The guard holds a robot vacuum's brush roller in its floating head, and comes off by hand to free hair. Datum, in mm: floor under the body's centre; x left, y aft, z up.
- Roller: axis y −18.5, z 19.5, radius 19.5 at the blades and 19.8 at the bristles, x ±67; it must reach the floor.
- Head flange: z 15.5 to 17.5, with slots 10.4 wide at x ±45, y −44.2 to −41.1.
- Two latches at (±49, 15.2), with legs 3 × 5, hold the rear; they slide 2.5 inward on springs 3 across.
- Roller's bearing block: 12 square, x −80.2 to −75.2, on the roller axis, held up from below.
- Roller's gearbox, on the left end: x 72.4 to 83, radius 10.5 about the roller axis, so down to z 9.
- Two wires, 1.2 across, at x ±25.5, ends at y −40.5 and 2.8.
- A rubber lip and a strip follow behind y 4.2; 2.2 screws at y 8.5, x ±29.5, ±67, ±74.
- Body opening: x ±92.6, y −44.6 to 22.7.
- Sills push it aft with up to 28 N.
- 100,000 yearly.

It is a thin frame with many small features, so I mould it in ABS. The plate is 184 × 65 × 2 mm and leaves at least 0.6 mm to the body all round.

The mouth is 141 × 33.5 mm. Round it a hollow shoe slopes down from z 10 at the front to z 5.5 behind the roller, so a sill lifts the head instead of catching it. The shoe is cut to the roller with 0.6 mm of air to the blades and 0.3 mm to the bristles, which give if they touch.

Two hooks, 10 mm wide, go through the front slots and over the flange; the latches then hold the rear. A sill's push aft goes into the latches' legs, which bear on the edges of their slots in the plate with 28 / (2 × 3 × 2) = 2.3 MPa.

Six screw bosses end 0.1 mm below the flange and double as supports. A rib under the bearing block ends at z 13.4 and keeps it up. Small holes take the wires, which stop cloth and cables from being drawn in. Troughs hold the latch springs.

The model, in FreeCAD:

```python
"""Guard."""

import math
import FreeCAD as App
import Part
from FreeCAD import Vector

WALL = 2
DRAFT = 0.6
BELLY = 10
PILOT_SMALL = 1.7
ROLLER_Y = -18.5
ROLLER_R = 19.5
FLANGE = (15.5, 17.5)
GUARD, OPENING, GUARD_Z, CHEEK_X = (-92, 92, -44, 21), (-70.5, 70.5, -35.5, -2), 5.5, 85
BAR_X, BAR_ENDS, BAR_D = 25.5, (-40.5, 2.8), 1.2
LIP_Y = (4.2, 5.2)
GUARD_SCREWS = [(s * x, 8.5) for x in (29.5, 67, 74) for s in (1, -1)]
LATCH_X = 49
LATCH_Y = 15.2
HOOK_X = 45
PLATE_X = 72.4


def rounded(x0, x1, y0, y1, r, z0, z1):
    """A block with rounded upright edges."""
    block = Part.makeBox(x1 - x0, y1 - y0, z1 - z0, Vector(x0, y0, z0))
    upright = [e for e in block.Edges if abs(e.tangentAt(e.FirstParameter).z) > 0.5]
    return block.makeFillet(r, upright)


def drafted(x0, x1, y0, y1, z0, z1, draft=DRAFT):
    """A block drawn from z0 to z1 and narrowing by the draft as it goes."""
    inset = abs(z1 - z0) * math.tan(math.radians(draft))
    low, high = (0, inset) if z1 > z0 else (inset, 0)
    # A wedge narrows along y, so it is made lying down and then stood up
    block = Part.makeWedge(x0 + low, min(z0, z1), low - y1, high - y1, x0 + high,
                           x1 - low, max(z0, z1), -y0 - low, -y0 - high, x1 - high)
    block.rotate(Vector(0, 0, 0), Vector(1, 0, 0), 90)
    return block


def drafted_disc(d, x, y, z0, z1):
    """A round boss or hole, narrowing upwards by the draft."""
    inset = (z1 - z0) * math.tan(math.radians(DRAFT))
    return Part.makeCone(d / 2, d / 2 - inset, z1 - z0, Vector(x, y, z0))


def along_x(corners, x0, x1):
    """A polygon of (y, z) corners, extruded from x0 to x1."""
    points = [Vector(x0, y, z) for y, z in corners]
    return Part.Face(Part.makePolygon(points + points[:1])).extrude(Vector(x1 - x0, 0, 0))


def rod(r, y, z, x0, x1):
    return Part.makeCylinder(r, x1 - x0, Vector(x0, y, z), Vector(1, 0, 0))


def both(shape):
    """A shape on one side, and its mirror image."""
    return [shape, shape.mirror(Vector(0, 0, 0), Vector(1, 0, 0))]


def make_guard():
    top = BELLY + WALL
    y, z = ROLLER_Y, ROLLER_R
    part = rounded(*GUARD, 7, BELLY, top)

    # The shoe that rides over the floor, hollow from above
    shoe = along_x([(-43, BELLY), (-36, 7.6), (-2, GUARD_Z), (LIP_Y[0] - 0.1, GUARD_Z), (LIP_Y[0], BELLY)], -90, 90)
    shoe = shoe.common(drafted(-CHEEK_X, CHEEK_X, -50, 5, BELLY, 4, 2))
    part = part.fuse(shoe).removeSplitter()
    hollow = along_x([(-39, top), (-38.9, 10.4), (-35.6, 9.4), (1.3, 7.2), (1.4, top)], -90, 90)
    for a, b in ((-73.2, PLATE_X), (PLATE_X + 1.6, CHEEK_X - 1.7), (1.7 - CHEEK_X, -75)):
        part = part.cut(hollow.common(drafted(a, b, -50, 10, top, 4, 1)))
    part = part.cut(rounded(*OPENING, 1, 4, top))
    part = part.cut(rod(ROLLER_R + 0.6, y, z, OPENING[0], OPENING[1]))
    part = part.removeSplitter()

    x0, x1 = PLATE_X - 0.5, PLATE_X + 2
    slot = rod(10.7, y, z, x0, x1).fuse([
        rod(10.7, y - 1.6, z, x0, x1),
        Part.makeBox(x1 - x0, 1.6, 2 * 10.7, Vector(x0, y - 1.6, z - 10.7)),
    ]).removeSplitter()
    part = part.cut(slot)
    part = part.cut(rounded(-80, -76.5, -34, -30.5, 0.8, 6, 8.4))
    part = part.cut(along_x([(-29, 4), (-29, 7.5), (-2, GUARD_Z + 0.3), (6, GUARD_Z + 0.3), (6, 4)], -78.5, -78))
    for s in (1, -1):  # grooves that run on from the bars
        groove = [(-45, 6), (-45, BELLY + 0.3), (-43, BELLY + 0.3), (-36, 7.9), (-35, 7.9), (-35, 6)]
        part = part.cut(along_x(groove, s * BAR_X - 0.4, s * BAR_X + 0.4))
        for end in BAR_ENDS:
            part = part.cut(Part.makeCylinder((BAR_D + 0.05) / 2, top - 4, Vector(s * BAR_X, end, 4)))
    part = part.removeSplitter()

    # Ribs under and behind the bearing cap
    part = part.fuse(drafted(-78.4, -77, y - 4, y + 4, 8, z - 6.1))
    part = part.fuse(drafted(-82, -80.4, y - 4, y + 4, 8, z + 1))

    # Front hooks, screw bosses, latch slots and spring troughs
    for s in (1, -1):
        hook = [(-44, top), (-42.6, top), (-42.75, 19.4), (-45.3, 19.4), (-45.3, FLANGE[1] + 0.1), (-44.08, FLANGE[1] + 0.1)]
        part = part.fuse(along_x(hook, s * (HOOK_X - 5), s * (HOOK_X + 5)))
    boss_top = FLANGE[0] - 0.1
    trough = drafted(LATCH_X - 10.6, LATCH_X - 3, LATCH_Y - 3, LATCH_Y + 3, top, boss_top)
    trough = trough.cut(drafted(LATCH_X - 9, LATCH_X, LATCH_Y - 1.7, LATCH_Y + 1.7, top, boss_top, -DRAFT))
    bosses = [drafted_disc(4.6, sx, sy, top, boss_top) for sx, sy in GUARD_SCREWS]
    part = part.fuse(bosses + both(trough)).removeSplitter()

    # Holes for thread-forming screws, with a little draft
    part = part.cut([drafted_disc(PILOT_SMALL + 0.05, sx, sy, BELLY, FLANGE[0]) for sx, sy in GUARD_SCREWS])
    part = part.cut(both(Part.makeBox(8, 5.4, WALL, Vector(LATCH_X - 2, LATCH_Y - 2.7, BELLY))))
    return part.removeSplitter()


result = make_guard()
Part.show(result)
```
